In a disk drive's floor sits a connector that must be held down on its foam gasket. The same part holds the fixed end of the film cable that runs from there to the moving arm. Positions are from the connector's centre, heights from its top face.

- The connector's flange is 17.6 × 11.2. The gasket pushes it up with about 14 N; its 0.5 mm of squeeze may fall by 0.1 at most.
- A film, 0.15 thick, covers the flange. From there it comes round this part's edge in a strip 3.2 wide, and must not bend tighter than 0.35 in radius.
- It then lies on top, turns up from (9.9,−2.2) and leaves upright, 5 high, facing −30°.
- M2 screws: (11.4,6) and (−10.9,−6.2), seats at 0.15.
- A steel yoke stands at x 16.5. The case's wall is at y 11.5.
- Clean air, no rust; 2,000,000 a year.

A flat plate across the two screws, with the connector midway, presses the gasket evenly. I stamp it from stainless 304, 0.8 mm thick, in a progressive die that also makes the one bend.

Between the screws it spans 25.4 mm. Counting only 15 mm of its width, 14 N bends it by 14 × 25.4³ / (48 × 193,000 × 0.64), or 0.04 mm, so the gasket keeps its squeeze.

The thickness also suits the film: folded loosely round the plate's edge, it bends to half of 0.8, a radius of 0.4. The stamped edge is square, so the fold must bulge 0.4 past it; drawn tight, the film would crease at the corners. That edge is straight and faces −30°, like the upright film. Next to the fold a tab, 7 wide and 5 high, is bent up with an inner radius of 0.8. The film is bonded to it and so starts its loop upright.

The screw holes are 2.2 mm and clear of the bend. Tumbling takes the burrs off before passivating.

CAD program (CadQuery, mm):

```python
"""Bracket.

x and y run from the drive's centre; the connector's centre is at (-16.7, 51.5).
z = 0 is the plate's underside, 0.15 above the connector's top face.
"""

from math import cos, radians, sin
import cadquery as cq

BRACKET_T = 0.8
BRACKET_SCREWS, BRACKET_SLOT = [(-5.3, 57.5), (-27.6, 45.3)], (-12.3, 50.3, 3.4, 1.2)
GUIDE_AT, GUIDE_ANGLE, GUIDE_W, GUIDE_H = cq.Vector(-6.8, 49.3), -30, 7, 5
BRACKET_EDGE = [(-1.6, 55.3, 2), (-1.6, 61.2, 3.5), (-22.3, 61.2, 1.5), (-32.2, 45.8, 4), (-29, 41.2, 3), (-23, 41.2, 0.4), (-22, 42.8, 0.6), (-21, 41.2, 0.4)]
M2_HOLE = 2.2


def polar(radius, angle):
    return cq.Vector(radius * cos(radians(angle)), radius * sin(radians(angle)))


def flat(place):
    return place.toTuple()[:2]


def rounded(corners, thickness):
    """A plate through corners (x, y, radius)."""
    plate = cq.Workplane("XY").polyline([c[:2] for c in corners]).close().extrude(thickness)
    for x, y, radius in corners:
        if radius:
            corner = cq.selectors.NearestToPointSelector((x, y, thickness / 2))
            plate = plate.edges("|Z").edges(corner).fillet(radius)
    return plate


def flange(thickness, radius, height, width):
    """A leg bent up from a sheet that lies on z = 0 and ends at x = 0."""
    out = radius + thickness
    c = cos(radians(45))
    return (
        cq.Workplane("XZ")
        .moveTo(0, 0)
        .threePointArc((out * c, out - out * c), (out, out))
        .lineTo(out, height)
        .lineTo(radius, height)
        .lineTo(radius, out)
        .threePointArc((radius * c, out - radius * c), (0, thickness))
        .close()
        .extrude(width / 2, both=True)
    )


BRACKET_OUTLINE = [(*flat(GUIDE_AT + polar(-9.3, GUIDE_ANGLE + 90)), 2), (*flat(GUIDE_AT + polar(5.2, GUIDE_ANGLE + 90)), 1), *BRACKET_EDGE]

guide = (
    flange(BRACKET_T, BRACKET_T, GUIDE_H, GUIDE_W)
    .rotate((0, 0, 0), (0, 0, 1), GUIDE_ANGLE)
    .translate(GUIDE_AT)
)

bracket = (
    rounded(BRACKET_OUTLINE, BRACKET_T)
    .union(guide)
    .copyWorkplane(cq.Workplane("XY"))
    .pushPoints(BRACKET_SCREWS)
    .circle(M2_HOLE / 2)
    .cutBlind(BRACKET_T)
    .copyWorkplane(cq.Workplane("XY"))
    .pushPoints([BRACKET_SLOT[:2]])
    .slot2D(*BRACKET_SLOT[2:], GUIDE_ANGLE + 90)
    .cutBlind(BRACKET_T)
)

result = bracket
```
